A ring in two halves closes the gap between the side cover and the deck of a serving robot, from 305 to 340 mm above the floor, and this is one half, used at either end. It follows a 500 mm square with 95 mm corner radii and meets the other half on the centre line. Supports with M3 threads stand inside it, 247 mm from the centre and 324 mm high: two on the end face, 120 mm either side, and one on each flank, 136 mm from the centre line. At the rear, fingers reach through it into a pocket 116 wide and 19 high, from 305 mm up, and pull upward with 250 N; in front, a camera looks out there. Their places scatter by up to 0.9 mm; 300 a year.

The pull decides this shape. I take 3 mm 5052, laser-cut and rolled round the corners, with a slot of 116 x 19 mm in the lower edge for the fingers or the camera.

Above the slot only 16 mm of band would be left. Between the end screws, 240 mm apart, 250 N bends it with 15 N m, or 117 MPa. So the upper edge rises by 10 mm over the slot, sloping back down at both ends. Now 26 mm carry the pull at 44 MPa.

Four M3 button heads with a flange hold it, rounded where people brush past. The two on the end face take the pull, 125 N each. Friction carries it: at a coefficient of 0.15 that asks 0.83 kN of clamping, and an M3 tightened to 1 N m gives over 1 kN.

The halves follow the supports, wherever these happen to stand. I leave 1.2 mm between the halves, so that they don't meet when the scatter is at its worst and coated. The flank screws are tightened last, with this gap held open.

But one half can't follow four supports that stray apart. Each thread may lie 0.45 mm off either way, and an M3 has only 0.2 mm of play in a 3.4 mm countersunk hole. With those the band would miss by up to 0.25 mm, and by more once coated: some screws wouldn't enter, or their heads wouldn't seat. So the four holes are plain and 5 mm wide. Less 0.1 mm of coat all round, these give 0.9 mm of play: 0.45 mm for the threads, and as much again for the band's own holes, which stray as its corners are rolled. A 6.9 mm flange still covers its hole. The rounded heads stand out by 1.65 mm.

The model, in CadQuery:

```python
"""Band."""

import cadquery as cq

HALF = 250  # half the base's length and width
BASE_R = 95
SKIRT_T = 3
INNER = HALF - SKIRT_T
BAND_Z = 305
DECK_Z = 340
BAND_SEAM = 1.2  # between the band's halves, which follow their supports
LIP_RISE, LIP_TOP, LIP_FOOT = 10, 76, 90  # the band's raised ends: height, half widths
GRIP_W, GRIP_H, GRIP_R = 116, 19, 8
BAND_SCREW_Z = 324
BAND_HOLE = 5  # for M3 button heads with a flange: wide, for the scatter of the supports and of the rolled band
SUPPORT_END_X, SUPPORT_SIDE_Y = 120, 136


def rounded_block(size, radius):
    """A square block of the band's height with rounded corners."""
    return (
        cq.Workplane("XY", origin=(0, 0, BAND_Z))
        .rect(size, size)
        .extrude(DECK_Z - BAND_Z)
        .edges("|Z")
        .fillet(radius)
    )


END_FACE = cq.Workplane("XZ", origin=(0, HALF, 0))  # extrudes into the band

half = (
    cq.Workplane("XY", origin=(0, BAND_SEAM / 2 + HALF, BAND_Z))
    .rect(3 * HALF, 2 * HALF)
    .extrude(DECK_Z - BAND_Z)
)
ring = rounded_block(2 * HALF, BASE_R).cut(rounded_block(2 * INNER, BASE_R - SKIRT_T))

lip = (
    END_FACE
    .polyline([(-LIP_FOOT, DECK_Z), (LIP_FOOT, DECK_Z), (LIP_TOP, DECK_Z + LIP_RISE), (-LIP_TOP, DECK_Z + LIP_RISE)])
    .close()
    .extrude(SKIRT_T)
    .edges("|Y")
    .edges(">Z")
    .fillet(15)
)

grip = (
    END_FACE
    .center(0, BAND_Z)
    .rect(GRIP_W, 2 * GRIP_H)
    .extrude(SKIRT_T)
    .edges("|Y")
    .fillet(GRIP_R)
)

# the two at the end carry a pull on the grip
end_holes = (
    cq.Workplane("XZ", origin=(0, HALF, BAND_SCREW_Z))
    .pushPoints([(-SUPPORT_END_X, 0), (SUPPORT_END_X, 0)])
    .circle(BAND_HOLE / 2)
    .extrude(2 * SKIRT_T)
)
side_holes = (
    cq.Workplane("YZ", origin=(0, SUPPORT_SIDE_Y, BAND_SCREW_Z))
    .circle(BAND_HOLE / 2)
    .extrude(HALF + SKIRT_T, both=True)
)

result = ring.intersect(half).union(lip).cut(grip).cut(end_holes).cut(side_holes)
```
